This frame carries a hot unit and roofs the mains parts of a bench hot plate. Datum: hot unit's centre, x rearward, z = 0 at its seat.

- Hot unit: M4 studs at (±70, ±76), up to 170 N down on one. Its front bevel runs from x −82, z 8 to x −97, z 29.
- Controller: upper rear edge at x −87, z 2; the body rises forward from there, square to a panel sloped 36°. Shield it from heat and drips.
- Steel housing, joined to it for good: 211 wide inside, rear wall at x 101, front wall at −152. The hot unit stands in a window in its top, 200 wide, front edge at x −100.
- Floor plate: top at z −30.5, M4 screws at x −130.5, −25.5, 79.5 and y ±94.5.
- Leads, in 14 mm grommet holes: (−42, 60), (0, 60), (42, 60), (−15, 12), (25, −8), (−36, 37).
- Hung below: relay, M4 at (−51.8, −38), (−4.2, −38); terminal block, M3 at (25, 29), (25, 39).

Add earth and cable-tie points. 1,000 a year.

I fold it from one laser-cut blank of 2 mm DC01 with five bends and powder-coat it with the housing. The section is a wide channel, 210.8 mm across, with 18 mm flanges turned in at the bottom for the floor plate's clinch nuts.

A stud at y 76 is 29 mm from the nearest leg. With 170 N on it the moment is 4.9 Nm; over a strip 60 mm wide that is about 120 MPa, which DC01 bears.

The fifth bend raises an apron, 44 mm long, at the front of the top. It leans with the controller, 3 mm from its body and about 2 mm from the hot unit's bevel, and stops both heat and drips. Ahead of it the top is cut away for the panel units, and only the lower 20 mm of the legs runs on to the front. The rounded upper bends form gutters along the housing's sides, which empty where the top ends.

The model, in build123d:

```python
"""Chassis. Here z = 0 is the underside of its top, 2 mm below the hot unit's seat."""

from itertools import pairwise
from math import atan2, degrees, radians, tan
from build123d import *

T = 1
CHASSIS_T, COVER_T = 2, 1.5  # these bear a hand that leans on the plate with 150 N
SEAM = 0.2  # play across the housing's inside width
CLEAR = {3: 3.4, 4: 4.5}  # clearance holes
CLINCH_HOLE = {3: 4.2, 4: 5.4}
STUD_D = 4
FOOT_H = 10
SHELL_W = 213
FRONT_X, RIDGE_X, REAR_X = -153, -107, 102
NOSE = (FRONT_X, FOOT_H + 42)
RIDGE = (RIDGE_X, FOOT_H + 75)
PANEL_ANGLE = degrees(atan2(RIDGE[1] - NOSE[1], RIDGE_X - FRONT_X))
WINDOW_W = 200
TOP_Z = FOOT_H + 90
PLATE_T = 20
PILLAR_H = 20
SPACER_H = 8
STANDOFF_H = 8
PLATE_Z = TOP_Z - PLATE_T
LINER_Z = PLATE_Z - PILLAR_H - T
GUARD_Z = LINER_Z - SPACER_H - T
CHASSIS_Z = GUARD_Z - STANDOFF_H - CHASSIS_T  # its underside carries the electrics
STUDS = [(x, y) for x in (-70, 70) for y in (-76, 76)]
HEATER_XS = (-42, 0, 42)
HEATER_L = 100
POCKET_W = 20
LEAD_Y = (HEATER_L + POCKET_W) / 2
POCKETS = [(x, LEAD_Y) for x in HEATER_XS]
PROBE_XY = (-15, 12)
CUTOUT_XY = (25, -8)
BUSHES = [*POCKETS, PROBE_XY, CUTOUT_XY]
CHASSIS_W, CHASSIS_FLANGE = SHELL_W - 2 * T - SEAM, 18
CHASSIS_END = REAR_X - T  # the top roofs inlet and fuse, and meets the rear wall
APRON_X, APRON_L = -80, 44  # rises under the window's front edge: it keeps spills and the hot unit's heat off the controller
RAIL_X, RAIL_H = FRONT_X + 4.5, 20  # the legs run on to the front of the shell
MID_X = (FRONT_X + REAR_X) / 2
COVER_L = REAR_X - FRONT_X - 2 * T - 1
COVER_SCREWS = [(MID_X + x, y) for x in (-105, 0, 105) for y in (-94.5, 94.5)]
CHASSIS_EARTH = (58, 5)
GUARD_LEAD = (-36, 37)
GUARD_BOND = (-64, 45)
GROMMETS = [*BUSHES, GUARD_LEAD]
GROMMET_HOLE = 14
RELAY_XY = (-28, -38)
RELAY_PITCH = 47.6
RELAY_SCREWS = [(RELAY_XY[0] + s * RELAY_PITCH / 2, RELAY_XY[1]) for s in (-1, 1)]
BLOCK_XY = (25, 34)
BLOCK_HOLES = 10
BLOCK_SCREWS = [(BLOCK_XY[0], BLOCK_XY[1] + s * BLOCK_HOLES / 2) for s in (-1, 1)]
TIES = [(10, -83, 0), (-54, -83, 0), (-60, 18, 0), (BLOCK_XY[0], 68, 90)]  # x, y and the bundle's angle
TIE_SHANK = (8, 4.8)


def section(*corners, t=T):
    """Section of bent sheet from its outside corners, which turn left."""
    legs = list(pairwise(map(Vector, corners)))
    ways = [(b - a).normalized() for a, b in legs]
    backs = [0, *[setback(a.get_angle(b), t) for a, b in pairwise(ways)], 0]
    with BuildSketch() as sheet:
        with BuildLine():
            ends = []
            for depth in (0, t):  # outside, inside
                flats = []
                for (a, b), way, (at_a, at_b) in zip(legs, ways, pairwise(backs)):
                    inward = Vector(-way.Y, way.X) * depth
                    flats.append(Line(a + way * at_a + inward, b - way * at_b + inward))
                for before, after in pairwise(flats):
                    RadiusArc(before @ 1, after @ 0, depth - 2 * t)
                ends.append((flats[0] @ 0, flats[-1] @ 1))
            for cut_edge in zip(*ends):
                Line(*cut_edge)
        make_face()
    return sheet.sketch


def setback(angle, t=T):
    """From a bend's outside corner to where the flat begins."""
    return 2 * t * tan(radians(angle / 2))


half, low = CHASSIS_W / 2, FOOT_H + COVER_T - CHASSIS_Z
top_from = APRON_X + 2 * CHASSIS_T
with BuildPart() as chassis:
    with BuildSketch(Plane.YZ.offset(RAIL_X)):  # its upper bends are gutters along the shell's sides
        add(section((half - CHASSIS_FLANGE, low), (half, low), (half, CHASSIS_T),
                    (-half, CHASSIS_T), (-half, low), (CHASSIS_FLANGE - half, low), t=CHASSIS_T))
    extrude(amount=CHASSIS_END - RAIL_X)
    with Locations((top_from, 0, low + RAIL_H)):  # open at the front for the panel units, where the gutters empty
        Box(COVER_L, SHELL_W, RAIL_H, align=(Align.MAX, Align.CENTER, Align.MIN), mode=Mode.SUBTRACT)
    with BuildSketch(Plane.XZ):  # apron, square to the panel
        tip = Vector(APRON_X, 0) + Vector(0, APRON_L).rotate(Axis.Z, PANEL_ANGLE)
        add(section(tip, (APRON_X, 0), (top_from, 0), t=CHASSIS_T))
    extrude(amount=WINDOW_W / 2 + 1, both=True)
    with BuildSketch():
        for places, d in ((STUDS, CLEAR[4]), (GROMMETS, GROMMET_HOLE), (RELAY_SCREWS, CLINCH_HOLE[4]),
                          (BLOCK_SCREWS, CLINCH_HOLE[3]), ([CHASSIS_EARTH, GUARD_BOND], STUD_D)):
            with Locations(*places):
                Circle(d / 2)
        with Locations(*[Location((x, y), angle) for x, y, angle in TIES]):
            Rectangle(*TIE_SHANK)
    extrude(amount=CHASSIS_T, mode=Mode.SUBTRACT)
    with BuildSketch(Plane.XY.offset(low)), Locations(*COVER_SCREWS):
        Circle(CLINCH_HOLE[4] / 2)
    extrude(amount=CHASSIS_T, mode=Mode.SUBTRACT)

result = chassis.part
```
